- The visible elbow of a robot's arm: it carries the forearm and turns with the elbow servo, 0 to 90 degrees forward. One design must serve both arms.
- Datum: middle of the elbow's axis, forearm pointing down.
- Upper arm: a barrel of 39 mm radius, 62 mm wide, on a neck of 34 mm radius. Above it the arm's sleeve, of about 41 mm radius, ends on a slant of 15 degrees: 34 mm above the axis in the middle, higher in front.
- On each side a 20 mm spacer comes out of the barrel and ends in a hexagon, 24 mm across flats, from 34 to 39 mm out. A cap of 29.6 mm covers it.
- Forearm: a hub's flat top 44 mm down, with M3 threads 5 mm to each side and 22.5 mm fore and aft. Its 80 mm shell starts at 44.6 mm, turns ±82 degrees, and its back half must slide off rearward.
- A 3.2 mm cable passes down on the torso's side. It comes from 18 mm behind the elbow's axis, 29 mm down, and runs into the hub 15 mm from the forearm's axis.
- Torque at stall: 7.8 N m, through one hexagon.
- 120 a year.

Ball, ears and cable ways in one piece suit a nylon print, painted grey. The outside is a ball of 44 mm radius that runs into a sleeve. The cavity clears the barrel by 1 mm and opens forward for the upper arm's neck at 90 degrees. The front edge then stops 0.8 mm short of the sleeve.

The crook is a finger trap: at 90 degrees the opening closes to 1 mm on the neck. A fingertip gets in as far as 30 mm from the axis, and at stall it would be crushed with 7,800 / 30 = 260 N. Cutting the front away wouldn't free it: a finger needs 25 mm, and the hub's top lies 44 - 34 = 10 mm from the neck. So the arm's designer is asked to store a torque limit of 2 N m in the elbow servo before the arm runs near people. That leaves 2,000 / 30 = 67 N there, under the 140 N that ISO/TS 15066 allows on a clamped finger; the forearm and a load of 0.2 kg need about 1 N m.

Each ear has a hexagon pocket, 24.1 mm across flats. At stall the flats see about 7,800 / (6 × 6.9 × 5 × 3.5) = 11 MPa, which nylon bears. Screws through the ear would clamp plastic and work loose. The ears are trimmed to 29 mm radius, where the ball is still 1 mm thick; untrimmed, their rims would run out to a sharp edge.

The floor stands on the hub with 6 mm of nylon under four M3 heads. These screws do clamp plastic, so threadlocker in the hub's threads keeps them from turning out as the nylon creeps. Two mirrored cable slots, 6.4 × 17 mm, let one print fit either arm. In front the hem hangs over the turning forearm with 0.7 mm of play. At the back it stops at 44 mm, so the forearm's rear shell slides out.

The part in CadQuery (millimetres):

```python
"""Elbow fork."""

import math
import cadquery as cq


def corners(a, b):
    return [(a, b), (-a, b), (-a, -b), (a, -b)]


CLEAR = {2: 2.4, 2.5: 2.9, 3: 3.4, 4: 4.5, 5: 5.5, 6: 6.6, 8: 9}
POST_WELL = 6.2
BARREL_R = 39
BARREL_NECK_R = 34
FORK_BALL_R, FORK_R, FORK_HEM = 44, 42.6, (45, 60)  # hem at the sides and in the middle
FOREARM_ROWS = [(-182, 45, 41, 41, 2.9), (-170, 42.5, 39.5, 39.5, 2.8), (-150, 38.7, 37.7, 37.7, 2.5), (-127, 37.7, 37.7, 37.7, 2.2), (-100, 39.9, 39.9, 39.9, 2),
                (-70, 40, 40, 40, 2), (-36, 40, 40, 40, 2)]
TWIST_TOP = 44
HUB_HOLES = corners(5, 22.5)
CABLE_R = 15
SPACER_D = 20
SPACER_HEX = 24
SPACER_HEAD = (34, 39)
EAR_X = 32
FORK_SCREW_Z = -38
ELBOW_CAP_D = 30
EAR_R, EAR_FOOT, EAR_RUNOUT = 29, -12, 20  # the rim of the elbow fork's ears is a land 1 wide, which runs out at 45 degrees in front

FRONT, SIDE = "XZ", "YZ"  # (x, z) with heights toward the front; (y, z) with heights along x
BOTH = (1, -1)

cavity = (
    cq.Workplane("XY")
    .sphere(BARREL_R + 1)
    .union(cq.Workplane(FRONT).circle(BARREL_NECK_R + 1).extrude(60))
    .union(cq.Workplane("XY", origin=(0, 0, EAR_FOOT)).rect(120, 120).extrude(60 - EAR_FOOT))
    .intersect(cq.Workplane("XY").box(2 * EAR_X, 200, 200))
)

p = cq.Workplane("XY").sphere(FORK_BALL_R).union(
    cq.Workplane("XY").circle(FORK_R).extrude(-80)
)

hem = (
    cq.Workplane(FRONT)
    .moveTo(-FORK_BALL_R, -FORK_HEM[0])
    .threePointArc((0, -FORK_HEM[1]), (FORK_BALL_R, -FORK_HEM[0]))
    .lineTo(FORK_BALL_R, -90)
    .lineTo(-FORK_BALL_R, -90)
    .close()
    .extrude(60, both=True)
)
p = p.cut(hem)

twist = cq.Workplane("XY", origin=(0, 0, -TWIST_TOP))
p = p.cut(twist.circle(FOREARM_ROWS[-1][1] + 0.7).extrude(-60))
p = p.cut(twist.center(0, 50).rect(200, 100).extrude(-60))  # the forearm's back slides off under it
p = p.cut(cavity)

out = FORK_BALL_R + 1
around_ears = (
    cq.Workplane(SIDE)
    .polyline([(out, EAR_FOOT), (out, out), (-out, out), (-out, EAR_FOOT - EAR_RUNOUT), (EAR_RUNOUT - out, EAR_FOOT)])
    .close()
    .extrude(out, both=True)
    .cut(cq.Workplane(SIDE).circle(EAR_R).extrude(out + 5, both=True))
)
p = p.cut(around_ears)

p = p.cut(cq.Workplane(SIDE).circle((SPACER_D + 0.3) / 2).extrude(60, both=True))
for s in BOTH:
    ear = cq.Workplane(cq.Plane(origin=(0, 0, 0), xDir=(0, 0, 1), normal=(s, 0, 0)))
    p = p.cut(ear.workplane(offset=SPACER_HEAD[0]).polygon(6, 2 * (SPACER_HEX + 0.1) / math.sqrt(3)).extrude(30))
    p = p.cut(ear.workplane(offset=SPACER_HEAD[1]).circle(ELBOW_CAP_D / 2).extrude(30))

hub = cq.Workplane("XY", origin=(0, 0, -20))
p = p.cut(hub.pushPoints(HUB_HOLES).circle(CLEAR[3] / 2).extrude(-60))
p = p.cut(hub.pushPoints(HUB_HOLES).circle(POST_WELL / 2).extrude(FORK_SCREW_Z + 20))
p = p.cut(
    hub.pushPoints([(s * (CABLE_R - 0.5), 11) for s in BOTH])
    .rect(6.4, 17)
    .extrude(-60)
    .edges("|Z")
    .fillet(3)
)

result = p
```
